- The fixed post that a camera head turns on, without end. Heights are from its seat.
- Seat: a 50 mm bore, 3 mm deep, in an aluminium base, with four 4.5 mm holes on an 18 mm radius, screwed from below. A 43 × 2 mm O-ring in its floor, round the holes, seals against the post's underside.
- Bearings: two 6804 (20 × 32 × 7), at 9 to 16 and 22 to 29. Spacers fill the gaps up to 35.
- A worm wheel, 20 mm bore, from 35 to 55. It stands still, and an M4 set screw at 51 holds it against 3 N m.
- The turning hub has a 50.6 mm bore from 4 to 9, where hose water must be kept out.
- A slip ring capsule, 12.4 mm diameter, 26 mm long under a 19 mm flange, hangs in from the top, with its leads below.
- Head: 5.4 kg, centred at 94; shocks of 3 g.
- 50 a year.

All its working faces share one axis, so it is turned in one piece. I choose 303 stainless, because the lower rim is open to water and the steel cuts easily.

The 49.84 mm flange drops into the seat and takes four M4 threads. Its rim has a groove of 47 mm diameter for a 2 mm O-ring. Against the hub's 50.6 mm bore that leaves 1.8 mm, a light squeeze that seals without much drag.

Above a small shoulder at 9 runs a 20 mm journal, 0.014 mm under size, so that bearings, spacers and wheel slide on. A circlip at 55 holds the stack. A flat, 9.5 mm from the axis, gives the wheel's set screw its grip.

The 12.5 mm bore takes the slip ring and leaves a 3.75 mm wall. At 3 g the head pushes with 159 N, 85 mm above the shoulder: 13.5 N m on 665 mm³, or 20 MPa. The post ends at 59, just above the circlip.

The model, in CadQuery:

```python
"""Pan spindle. Heights here count from the ground under the robot's wheels: the seat is at z = 800."""

import math
import cadquery as cq

SEAT_DEPTH = 3
BASE_TOP = 803
SPINDLE_SEAT = 50
SPINDLE_SCREW_R = 18
SPINDLE_TOP = 859
SPINDLE_BORE = 12.5
HEAD_FLOOR = 820
SET_FLAT = 9.5
WHEEL_LIFT = 22
SHAFT_FIT = -0.007


def chamfered(points):
    """A closed outline; a third number at a corner chamfers it."""
    out = []
    for k, p in enumerate(points):
        for q in (points[k - 1], points[(k + 1) % len(points)]) if len(p) > 2 else (p,):
            f = p[2] / math.dist(p[:2], q[:2]) if len(p) > 2 else 0
            out.append((p[0] + f * (q[0] - p[0]), p[1] + f * (q[1] - p[1])))
    return out


PAN_WHEEL_Z = HEAD_FLOOR + WHEEL_LIFT
PAN_BEARINGS = (809, 822)
SPINDLE_SEAL = (47, 804.8, 807.3)  # groove: diameter, from, to
SPINDLE_CLIP = (19, PAN_WHEEL_Z + 13, PAN_WHEEL_Z + 14.3)  # DIN 471, 20 x 1.2
SPINDLE_R = SPINDLE_SEAT / 2 - 0.08
PAN_JOURNAL = 10 + SHAFT_FIT
SPINDLE_SECTION = [
    (SPINDLE_BORE / 2, BASE_TOP - SEAT_DEPTH, 0.5), (SPINDLE_R, BASE_TOP - SEAT_DEPTH, 0.5), (SPINDLE_R, SPINDLE_SEAL[1]), (SPINDLE_SEAL[0] / 2, SPINDLE_SEAL[1]), (SPINDLE_SEAL[0] / 2, SPINDLE_SEAL[2]),
    (SPINDLE_R, SPINDLE_SEAL[2]), (SPINDLE_R, 808.3), (11.75, 808.3), (11.75, PAN_BEARINGS[0]), (PAN_JOURNAL, PAN_BEARINGS[0]),
    (PAN_JOURNAL, SPINDLE_CLIP[1]), (SPINDLE_CLIP[0] / 2, SPINDLE_CLIP[1]), (SPINDLE_CLIP[0] / 2, SPINDLE_CLIP[2]), (PAN_JOURNAL, SPINDLE_CLIP[2]),
    (PAN_JOURNAL, SPINDLE_TOP, 0.5), (SPINDLE_BORE / 2, SPINDLE_TOP, 0.3)]


def make_pan_spindle():
    spindle = cq.Workplane("XZ").polyline(chamfered(SPINDLE_SECTION)).close().revolve(360, (0, 0, 0), (0, 1, 0))
    screw_holes = (
        cq.Workplane("XY", origin=(0, 0, BASE_TOP - SEAT_DEPTH))
        .polarArray(SPINDLE_SCREW_R, 0, 360, 4)
        .circle(4 / 2)
        .extrude(9)
    )
    # flat for the wheel's set screw
    flat = cq.Workplane("XY", origin=(SET_FLAT, 0, PAN_WHEEL_Z + 6)).box(11 - SET_FLAT, 10, 6, centered=(False, True, False))
    return spindle.cut(screw_holes).cut(flat)


result = make_pan_spindle()
```
